Two upright shafts guide a wire carriage on each side of a foam cutter. At their tops they stand free, and need tying together. 120 pieces a year.

Datum: midway between the shafts, level with their top ends; x from shaft to shaft, z up.
- Shafts: 20 mm, at x = ±46, with an M6 thread in each end. They must stay parallel and not tilt in the tie.
- The lead screw between them ends in a 6 mm journal, which runs in a bronze bush: 22.05 outside and 4 long, with a 25 mm flange, 1.5 thick, whose upper face lies at z = -60. The bush is pressed into this part from below.
- The wire pulls with up to 26 N, level, near the top.
- The carriage and its screws come up to z = -153.
- The screw's end should stay in sight.
- Dry rooms.

A single flat plate would tie the shafts but let them tilt in their holes. Two levels hold them straight, so I fold 2 mm S355 sheet into a channel 128 long, 64 deep and 62 high. The shafts pass through the lower flange and butt against the upper one, where M6 screws draw them up. That gives each shaft two seats nearly 60 mm apart.

The lower flange also takes the bush, in a 22 mm hole between the shaft holes. All three are reamed, the shaft holes to 20.03, with a 0.5 lead-in below so that the cap slips on over both shafts at once. The bush has 0.05 of press.

One side of the channel stays open, which leaves the screw's end in view; the upper flange has a 36 mm window over it as well. The free corners are rounded to 6 mm. The web has two spare 4.5 mm holes.

CAD program (build123d, mm):

```python
"""Tower cap. Channel, open toward +y; its origin is the middle of its top face, 2 above the brief's datum at the shafts' top ends."""

from build123d import *

THIN = 2
CLEAR = {3: 3.4, 4: 4.5, 5: 5.5, 6: 6.6, 8: 8.4, 10: 11}
LEAD_IN = 0.5
SHAFT_HOLE = 20.03
Y_SHAFTS = 92
CAP_L = 128
CAP_H = 62
CAP_WINDOW = 36
TOWER_W = 64
BEARING = 22
DOWN = (Align.CENTER, Align.CENTER, Align.MAX)


def folded(path, t, plane):
    """Section of a sheet of thickness t with square bends; one face follows path, and the metal lies to its left."""
    points = [Vector(p) for p in path]
    ways = [(b - a).normalized() for a, b in zip(points, points[1:])]
    lefts = [Vector(), *(Vector(-way.Y, way.X) * t for way in ways), Vector()]
    others = [p + a + b for p, a, b in zip(points, lefts, lefts[1:])]
    with BuildSketch(plane) as section:
        Polygon(*points, *reversed(others), align=None)
        for k in range(1, len(points) - 1):
            turns_left = ways[k - 1].cross(ways[k]).Z > 0
            for corner, outside in ((points[k], turns_left), (others[k], not turns_left)):
                fillet(section.vertices().sort_by_distance(corner)[0], 2 * t if outside else t)
    return section.sketch


def mouths(part, diameter):
    """The rims of all holes of that diameter."""
    return part.edges().filter_by(GeomType.CIRCLE).filter_by(lambda e: e.is_closed and abs(2 * e.radius - diameter) < 0.001)


a = TOWER_W / 2
with BuildPart() as cap:
    extrude(folded([(a, 0), (-a, 0), (-a, -CAP_H), (a, -CAP_H)], THIN, Plane.YZ), amount=CAP_L / 2, both=True)
    fillet(cap.edges().filter_by(Axis.Z).group_by(Axis.Y)[-1], 6)
    with GridLocations(Y_SHAFTS, 0, 2, 1):
        Hole(CLEAR[6] / 2)
    Cylinder(CAP_WINDOW / 2, THIN, align=DOWN, mode=Mode.SUBTRACT)
    with BuildSketch(Plane.XY.offset(-CAP_H)):
        Circle(BEARING / 2)
        with GridLocations(Y_SHAFTS, 0, 2, 1):
            Circle(SHAFT_HOLE / 2)
    extrude(amount=THIN, mode=Mode.SUBTRACT)
    chamfer(mouths(cap, SHAFT_HOLE).group_by(Axis.Z)[0], LEAD_IN)
    with BuildSketch(Plane.XZ), Locations((0, -22)), GridLocations(96, 0, 2, 1):  # spare holes
        Circle(CLEAR[4] / 2)
    extrude(amount=a, mode=Mode.SUBTRACT)

result = cap.part
```
